Water reaches the propeller of a pool cleaner's pump from all sides, below it, and leaves upward. Your part guides it, and keeps fingers away when the dirt basket is out: a 12 mm test finger must not get in.

Datum: the pump's axis; z 0 is the top of four bosses on the box below.
- Bosses: 7 mm, at x ±51, y ±20, cored 10 deep for 3.5 mm screws.
- Propeller: radius 35, blades from z 43 to 57, 3,000 rpm. It is lifted out upward for cleaning.
- Motor housing: on the axis, radius 28.4 at z 16.
- Outlet grille: starts at z 77.5 with a 71.6 mm bore.
- Foam blocks begin at x ±71.
- Shell: has a 79 mm hole round the axis, between z 68 and 77, for the duct's upper end.
- Dirt basket: begins at y 48; its rim, from z 43 up, at y 46.

Flow is 300 L/min or more, at 5 kPa. Chlorinated water. Plan for 20,000 a year.

Tip clearance decides a pump like this, so the duct is stiff: glass-filled polypropylene, moulded in one piece with its legs. The bore starts as a bell mouth of 43 mm radius and closes to 36.1 mm within 11 mm of height, which leaves about 1 mm round the blades. It narrows on to 35.7 mm at the top, z 76.8. The propeller still lifts out there, and the bore meets the grille's with a 0.7 mm gap.

Four hollow legs, 12.4 mm thick with 2 mm walls, stand on the bosses. Their screws go down inside, so nothing sticks out into the flow. A flat flange, 118 × 56 mm, joins them to the mouth.

Under the mouth hang 24 fins, down to z 16. They are about 8 mm apart at the inside, and 9 mm is left between their ends and the motor housing. Water passes; the test finger doesn't.

The model, in FreeCAD:

```python
"""Duct. Stands on four hollow legs over the pump's housing, and leads the jet to the grille. Fins keep fingers from its mouth when the basket is out.
The pump's axis is x = y = 0. Heights count from under the robot's tracks: the brief's z 0 is 152 here."""

import math
import FreeCAD as App
import Part
from FreeCAD import Vector

WALL = 2.5
FINE = 0.6  # degrees, on ribs, bosses and bores
SIDES = (1, -1)
MEDIUM = (2.8, 3.9, 7.0)  # 3.5 mm
PUMP_Y = 114
IMPELLER_R = 35
DUCT_Z = (184, 228.8)
DUCT_LEG = (51, 20)
DUCT_FOOT_Z = 152
GUARD_FINS, GUARD_Z = 24, 168  # round the duct's mouth, and their lower end


def tan(degrees):
    return math.tan(math.radians(degrees))


def face(points):
    """A flat face through a closed loop of points."""
    points = [Vector(*p) for p in points]
    return Part.Face(Part.makePolygon([*points, points[0]]))


def turned(profile):
    """A body of revolution about z from (radius, height) points."""
    return face([(r, 0, z) for r, z in profile]).revolve(Vector(0, 0, 0), Vector(0, 0, 1), 360)


def mirrored(points):
    return [(s * p[0], *p[1:]) for p in points for s in SIDES]


DUCT_LEGS = mirrored([(DUCT_LEG[0], PUMP_Y + s * DUCT_LEG[1]) for s in SIDES])


def leg_well(at, top, foot, inset=0.0):
    """A hollow leg, with its screw at the bottom."""
    r, start = 12.4 / 2 - inset, foot + 1.25 * inset
    return Part.makeCone(r, r + (top - start) * tan(FINE), top - start, Vector(*at, start))


def duct_bore():
    """Radius and height of the way through the duct: a bell mouth, then a tube that the impeller lifts out of when the grille is off."""
    return [(IMPELLER_R + gap, DUCT_Z[0] + z) for gap, z in ((8, 0), (4, 3), (1.8, 7), (1.1, 11))] + [(IMPELLER_R + 0.7, DUCT_Z[1])]


top = DUCT_Z[0] + WALL
legs = [(x, y - PUMP_Y) for x, y in DUCT_LEGS]

duct = turned([(0, DUCT_Z[0]), (45.5, DUCT_Z[0]), (45.4, top), (41, DUCT_Z[0] + 5), *[(r + 2.3, z) for r, z in duct_bore()[2:]], (0, DUCT_Z[1])])
plate = Part.makeBox(2 * (DUCT_LEG[0] + 8), 2 * (DUCT_LEG[1] + 8), WALL, Vector(-DUCT_LEG[0] - 8, -DUCT_LEG[1] - 8, DUCT_Z[0]))
plate = plate.makeFillet(8, [e for e in plate.Edges if e.BoundBox.ZLength > WALL / 2])
duct = duct.multiFuse([plate, *[leg_well(p, top, DUCT_FOOT_Z) for p in legs]]).removeSplitter()

duct = duct.cut(turned([(0, DUCT_Z[0]), *duct_bore(), (0, DUCT_Z[1])]))
for p in legs:
    duct = duct.cut(leg_well(p, top, DUCT_FOOT_Z, 2))
    duct = duct.cut(Part.makeCylinder(MEDIUM[1] / 2, 3, Vector(*p, DUCT_FOOT_Z)))

fin = face([(x, -2, z) for x, z in ((37, DUCT_Z[0] + 7.5), (40, DUCT_Z[0] + 4), (44.8, DUCT_Z[0] + 1), (44.2, GUARD_Z), (37.6, GUARD_Z))]).extrude(Vector(0, 4, 0))
root_z = DUCT_Z[0] + 8
root = 1.9 / 2
tip = root - (root_z - GUARD_Z) * tan(FINE)
fin = fin.common(face([(30, -tip, GUARD_Z), (30, tip, GUARD_Z), (30, root, root_z), (30, -root, root_z)]).extrude(Vector(20, 0, 0)))
fins = [fin.rotated(Vector(0, 0, 0), Vector(0, 0, 1), i * 360 / GUARD_FINS) for i in range(GUARD_FINS)]

result = duct.multiFuse(fins).removeSplitter()
Part.show(result)
```
